- Purpose: keep coolant splashes out of a motor's terminal box, between box and lid.
- Both have flat rims in one slanted plane. Seen square to that plane, from its centre: opening 72 mm wide and 77 mm high; rims 84 mm wide and 90 mm high outside. Toward the gasket both rims round off into the opening with a 2.5 mm radius. This leaves 3.5 mm of flat at the sides, and 2.8 mm at the top of the box's rim and at the bottom of the lid's. Seen so, the lid's opening and rim lie 0.8 mm lower than the box's.
- A metal stop holds the rims 2 mm apart. It is round, 7.1 mm across, and stands 47.5 mm below the centre, partly in the rim.
- The lid slides 4.5 mm along the box before it closes, and is opened now and then by a fitter.
- One screw and one hook close it, both in thin sheet, so little force is available.
- 3,000 a year.

With one screw and a hook pulling on thin sheet, solid rubber would bow the rims. Closed-cell foam takes little force and still lets no water through. At 3 mm thick it is squeezed by a third in the 2 mm gap, enough to make up for an uneven pressed rim. That holds on the flat of the rims. Over their bends the gap widens, and at the band's inner edge the squeeze falls to a fifth at the sides and to nothing at top and bottom.

The band is 4.5 mm wide. Its inside, 75 × 80.6 mm, stays clear of the opening, and its outside ends at the rim's edge. The corners are rounded, 11 mm inside and 15.5 mm outside, so the band keeps its width round them.

At the bottom the stop would stand on the foam, so a shallow notch goes round it and leaves about 3 mm of band. Most of that lies under the lid's bend, so the foam touches the lid over only about 2.2 mm there. This is the seal's weakest place: it stops splashes, which bring no lasting pressure, but the gasket must be stuck on with its notch close to the stop.

The gasket is die cut from self-adhesive sheet and stuck to the box. It then stays put when the lid slides over it and when a fitter opens the box.

The model, in build123d:

```python
"""Lid gasket."""

import math
from build123d import *

BOX_W = 74
BOX_H = 74
BOX_CORNER = 10
SPLIT_ANGLE = 21.5
RIM_W = 5
LID_SCREW_Y = -47.5
LID_GASKET_T = 3


def outline_face(corners):
    with BuildSketch() as face:
        Polygon(*[p[:2] for p in corners], align=None)
        for x, y, round_ in corners:
            fillet(face.vertices().sort_by_distance((x, y))[0], round_)
    return face.sketch


def lid_gasket_outlines():
    """Outside, with a notch for the lid's standoff, and inside."""
    x, r = BOX_W / 2 + 0.5, BOX_CORNER + 1
    y, band = (BOX_H / 2 + 0.5) / math.cos(math.radians(SPLIT_ANGLE)), RIM_W - 0.5
    outer, inner = [[(a * (x + w), b * (y + w), r + w) for a, b in ((1, -1), (1, 1), (-1, 1), (-1, -1))] for w in (band, 0)]
    return [*outer, (-6, -y - band, 1), (-3, LID_SCREW_Y + 4.1, 1), (3, LID_SCREW_Y + 4.1, 1), (6, -y - band, 1)], inner


with BuildPart() as gasket:
    with BuildSketch():
        for corners, mode in zip(lid_gasket_outlines(), (Mode.ADD, Mode.SUBTRACT)):
            add(outline_face(corners), mode=mode)
    extrude(amount=LID_GASKET_T)

result = gasket.part
```
